- A heavy stainless water swivel is bolted to a welded aluminium frame member on a subsea vehicle. This part goes between them and takes up the frame's welding error, so that the swivels on both sides line up.
- Datum: the swivel's axis.
- Four M20 bolts pass through, at 145 mm to each side and at heights 55 and 165 mm.
- The frame's face spans heights 10 to 210 mm. The stainless flange opposite covers the bolt area.
- Nominal gap: 3 mm. The real one may be anything from 1 to 6 mm, and is known only at assembly.
- Load: the clamping force of the bolts, about 60 kN each. It comes through a 40 mm tube round each bolt inside the frame member.
- Permanently wet with seawater, where bare aluminium against stainless steel corrodes.
- Yearly need: 2.

The gap is known only once the frame is welded, so the part must be cheap to make in several thicknesses. A flat plate routed from sheet does that; the nominal one is 3 mm.

A metal shim would fill the gap but leave aluminium in contact with stainless steel over a wet face. Phenolic laminate separates the two. The bolts still connect them electrically, so the frame's anodes remain necessary.

The plate is 340 × 160 mm with corners of 15 mm radius. It reaches 25 mm past the bolt centres on every side and stays inside the frame's face. The hardest pressed spots are the 40 mm rings round the holes: 60 kN on each is about 70 MPa, which the laminate bears when it lies flat.

The holes are 22 mm, the normal clearance for M20, so the shim follows the bolts and locates nothing itself.

The part in build123d (millimetres):

```python
"""Swivel shim."""

from build123d import *

CLEAR = {4: 4.5, 6: 6.6, 8: 9, 10: 11, 12: 13.5, 16: 17.5, 20: 22}
SHIM = 3  # where a unit is bolted between welded faces; picked on assembly from 1 to 6
LOWER_Z = 790  # middle of the frame member's face; the swivel's axis is at PIVOT_Z
PIVOT_Z = 680
SWIVEL_BOLTS = [(x, LOWER_Z + z - PIVOT_Z) for x in (-145, 145) for z in (-55, 55)]


def holes(points, diameter):
    with Locations(*points):
        Circle(diameter / 2, mode=Mode.SUBTRACT)


points = SWIVEL_BOLTS

xs, ys = zip(*points)
with BuildPart() as part:
    with BuildSketch():
        with Locations(((min(xs) + max(xs)) / 2, (min(ys) + max(ys)) / 2)):
            RectangleRounded(max(xs) - min(xs) + 50, max(ys) - min(ys) + 50, 15)
        holes(points, CLEAR[20])
    extrude(amount=SHIM)

result = part.part
```
